This plate closes the top of an octocopter's hub and carries its power electronics. With the hub's centre as datum, booms run at 22.5° and every 45° on, each held by M3 bolts at 80 and 128 mm along its line and 14 mm to either side, with up to 16 N of lift at 500 mm; a distribution board stands on four M3 screws at 54 mm radius, on every second boom line from 22.5°, and its plugs hang down at 30 mm radius. Eight speed controllers, 50 x 24 x 10 mm, are tied below midway between booms at 93 mm radius, long side radial, and need cooling, while two battery sockets 21 mm wide are tied on top at 108 mm radius, at 45° and 135°; the ties are 3.6 mm wide, use is outdoors and dry, and 300 are needed a year.

Nothing here needs a thread or a bend, so the part is 1.5 mm 7075 sheet, laser-cut and anodised. Its star outline reaches 135 mm along each boom to surround the outer bolts, and draws in to 122 mm between them.

Pairs of 6.6 x 2.4 mm slots take the ties. They stand 26.4 mm apart, so a tie drops straight down beside a 24 mm controller. The two battery sockets have their own pairs farther out.

Six controllers get a 40 x 15 mm opening above them. It is smaller than the case, which still rests on a rim of about 5 mm all round. The two places under the battery sockets stay closed and keep their metal.

An 82 mm centre opening clears the board's plugs and leaves room for fingers. A 32 x 18 slot in each arm saves weight between the bolt pairs.

The model, in build123d:

```python
"""Upper centre plate."""

import math
from build123d import *

THIN_PLATE = 1.5
CORNER_R = 2
M3_CLEAR = 3.2
BOOMS, FIRST_BOOM = 8, 22.5
BOOM_STEP = 360 / BOOMS
CLAMP_BOLT_Y = 14
HUB_CLAMPS = (80, 128)
HUB_ARM_R, HUB_ARM_HALF, HUB_VALLEY_R = 135, 19, 122
HUB_WINDOW_R, HUB_WINDOW = 104, (32, 18)
HUB_OPENING_D = 82  # fingers reach the board's plugs through it
ESC_VENT = (40, 15)
ESC = (50, 24, 10)
ESC_R = 93
TIE_WIDE = 3.6
BOARD_SCREW_R = 54
INLET_TIE_R = 108
INLET_VALLEYS = (0, 2)


def polar(r, angle):
    return r * math.cos(math.radians(angle)), r * math.sin(math.radians(angle))


def boom_angle(k):
    return FIRST_BOOM + k * BOOM_STEP


def hub_bolts(k):
    """Where the four bolts of a boom's hub clamps stand, the inner two first."""
    return [tuple(Vector(r, side * CLAMP_BOLT_Y).rotate(Axis.Z, boom_angle(k)))[:2] for r in HUB_CLAMPS for side in (-1, 1)]


def centre_outline():
    with BuildSketch() as star:
        with BuildLine():
            for k in range(BOOMS):
                arm = [Vector(HUB_ARM_R, side * HUB_ARM_HALF).rotate(Axis.Z, boom_angle(k)) for side in (-1, 1)]
                Line(*arm)
                ThreePointArc(arm[1], polar(HUB_VALLEY_R, boom_angle(k + 0.5)), arm[0].rotate(Axis.Z, BOOM_STEP))
        make_face()
        fillet(star.vertices(), 2 * CORNER_R)
        with Locations([spot for k in range(BOOMS) for spot in hub_bolts(k)]):
            Circle(M3_CLEAR / 2, mode=Mode.SUBTRACT)
        with PolarLocations(HUB_WINDOW_R, BOOMS, FIRST_BOOM):
            SlotOverall(*HUB_WINDOW, mode=Mode.SUBTRACT)
        Circle(HUB_OPENING_D / 2, mode=Mode.SUBTRACT)
    return star.sketch


ties = [(ESC_R, k) for k in range(BOOMS)] + [(INLET_TIE_R, k) for k in INLET_VALLEYS]
with BuildPart() as plate:
    extrude(centre_outline(), THIN_PLATE)
    with PolarLocations(BOARD_SCREW_R, 4, FIRST_BOOM):
        Hole(M3_CLEAR / 2)
    with BuildSketch():  # slots for the ties round the speed controllers and the pack sockets
        with Locations([Rot(0, 0, boom_angle(k + 0.5)) * Pos(r, 0) for r, k in ties]), GridLocations(0, ESC[1] + 2.4, 1, 2):
            SlotOverall(TIE_WIDE + 3, 2.4)
        with Locations([Rot(0, 0, boom_angle(k + 0.5)) * Pos(ESC_R, 0) for k in range(BOOMS) if k not in INLET_VALLEYS]):  # air for the speed controllers
            SlotOverall(*ESC_VENT)
    extrude(amount=THIN_PLATE, mode=Mode.SUBTRACT)

result = plate.part
```
